- One of three fingers that close round an apple of 75 to 85 mm and pull it off the tree. It should give where it meets the fruit's side but hold firm at its tip.
- Mounts in a metal fork 22 mm wide and 16 mm thick, with a slot 5 mm wide and 11 mm deep. Two M3 screws cross the slot, 12 mm apart and 5.5 mm below its mouth.
- The fruit's centre lies about 55 mm in front of the fork. The finger must press about 15 mm beyond that.
- A soft pad is bonded to its inner face and over its tip.
- Loads at the tip, from the fruit: 21 N outward and 13 N along the finger, away from the fork.
- Must slip between leaves and neighbouring fruit. 30 a year.

Soft in the middle and firm at the tip suggests a hollow wedge: two thin skins joined by cross ribs. Pressed on its side it yields as the ribs bend, while a load at the tip mainly stretches one skin and compresses the other.

The wedge is 68 mm long, so that its tip, with the pad over it, reaches behind the fruit's widest part. It tapers from 22 to 4 mm in depth and from 16 to 10 mm in width, to slip between leaves. The skins are 1.4 mm thick and the ribs 0.8 mm. Six windows at 8 mm pitch leave the last 17 mm solid under the pad's working end.

The thin ribs make the middle softer than the tip. Pressed with 21 N, the skin bends by only 21 N x (7.2 mm)³ / (192 x 1,700 MPa x 2.7 mm⁴) = 0.009 mm between two ribs, so the give must come from the ribs. Ribs as stout as the skins would let the whole side give by about 0.6 mm, much as the tip does. At 0.8 mm they bend (1.4 / 0.8)³ = 5.4 times as easily, and the side gives about 1.5 mm. The tip, which the skins hold, stays firm.

The skins are loaded most at the end of the last window, 51 mm from the fork, where they are 7.1 mm apart and 11.5 mm wide. The fruit bears on the pad's nose, 19 mm farther out and 13 mm to the side of the wedge's middle. A skin carries (21 N x 19 mm + 13 N x 13 mm) / 7.1 mm + 13 N / 2 = 87 N, about 5 MPa. PA12 takes that and bends without cracking. Such windows suit powder printing, and 30 a year need no mould.

A tongue 10.5 mm long fills the fork's slot. Its two 3.2 mm holes take the screws. Powder printing strays by some 0.2 mm, so a tongue drawn at the slot's own 5 mm may not go in. It is drawn 5.2 mm thick and filed to a push fit.

The model, in CadQuery:

```python
"""Finger. A fin-ray wedge along y: two thin nylon skins and thinner cross ribs, which give in the middle but hold the soft tip against the stem's pull."""

import cadquery as cq

FORK_GAP = 5
TONGUE_T = FORK_GAP + 0.2  # filed to a push fit in the fork
SEAT_W, SEAT_HEAD, TONGUE, TONGUE_SCREWS = 16, (-4, 18), 11, (1, 13)
FINGER_L = 68
FINGER_TIP = (4, 10)
FINGER_SKIN = 1.4
FINGER_RIBS = 6
RIB_T = 0.8  # thinner than the skins, so that the side gives more than the tip

TONGUE_SPOTS = [(x - sum(SEAT_HEAD) / 2, -TONGUE / 2) for x in TONGUE_SCREWS]
FINGER_ROOT = SEAT_HEAD[1] - SEAT_HEAD[0]
FINGER_SLOPE = (FINGER_ROOT - FINGER_TIP[0]) / 2 / FINGER_L  # run of each side per mm of length


def wedge(plane, root, tip, length, y=0):
    return (
        cq.Workplane(plane, origin=(0, y, 0))
        .polyline([(-root / 2, 0), (root / 2, 0), (tip / 2, length), (-tip / 2, length)])
        .close()
    )


step = 8
finger = wedge("XY", FINGER_ROOT, FINGER_TIP[0], FINGER_L).extrude(SEAT_W, both=True)
finger = finger.intersect(
    wedge("ZY", SEAT_W, FINGER_TIP[1], FINGER_L).extrude(FINGER_ROOT, both=True)
)

for k in range(FINGER_RIBS):
    y = 4 + k * step
    length = step - RIB_T
    wide = FINGER_ROOT - 2 * FINGER_SKIN - 2 * y * FINGER_SLOPE
    narrow = wide - 2 * length * FINGER_SLOPE
    finger = finger.cut(wedge("XY", wide, narrow, length, y).extrude(SEAT_W, both=True))

tongue = (
    cq.Workplane("XY", origin=(0, 0.5 - TONGUE, 0))
    .box(FINGER_ROOT, TONGUE - 0.5, TONGUE_T, centered=(True, False, True))
    .faces(">Z")
    .workplane(origin=(0, 0, 0))
    .pushPoints(TONGUE_SPOTS)
    .hole(3.2)
)

result = finger.union(tongue)
```
